Cut ends of glass-fibre tube shed splinters and let dirt in. On a drone's skids and payload bars they have to be covered.

- Tube: 8 mm outside, 6 mm inside, cut square.
- On the skids, a foam cushion starts 19.5 mm from the tube's end.
- The skids' axis runs 10 mm above the ground; the cap must not touch the ground before the cushion does.
- The cap must stay on through vibration and knocks, yet come off by hand so that payload clamps can slide on.
- Outdoors, in sun and on grass.
- 40,000 a year.

A stretched rubber sleeve holds itself on and pulls off by hand, with no glue or clip. EPDM stands up to sun and weather. The cap is pressed in a mould that parts at its mouth, and it stretches off the core.

The bore is 7.4 mm, so the tube stretches it by 8%. It grips 15 mm of tube and stops 4.5 mm short of the cushion. A flare at the mouth, 0.6 mm wider in radius, starts it over the square-cut end.

The wall is 1.5 mm, for 10.4 mm outside. On the skids that leaves about 4.5 mm to the ground once the cap is stretched on. The closed end is 2 mm thick in the middle, with a 3 mm radius outside so that it slides through grass. Over the tube's sharp outer edge that radius leaves 1.2 mm of rubber as moulded, which still covers it.

CAD program (CadQuery, mm):

```python
"""End cap. The tube's end lies on z = 0."""

import cadquery as cq

TUBE_OD = 8
END_CAP_BORE = TUBE_OD - 0.6
END_CAP_D, END_CAP_L, END_CAP_END = 10.4, 17, 2


mouth, bore = END_CAP_END - END_CAP_L, END_CAP_BORE / 2
cap = (
    cq.Workplane("XZ")
    .moveTo(0, 0)
    .lineTo(bore, 0)
    .lineTo(bore, mouth + 0.8)
    .lineTo(bore + 0.6, mouth)
    .lineTo(END_CAP_D / 2, mouth)
    .lineTo(END_CAP_D / 2, END_CAP_END - 3)
    .tangentArcPoint((-3, 3))
    .lineTo(0, END_CAP_END)
    .close()
    .revolve(360, (0, 0, 0), (0, 1, 0))
)

result = cap
```
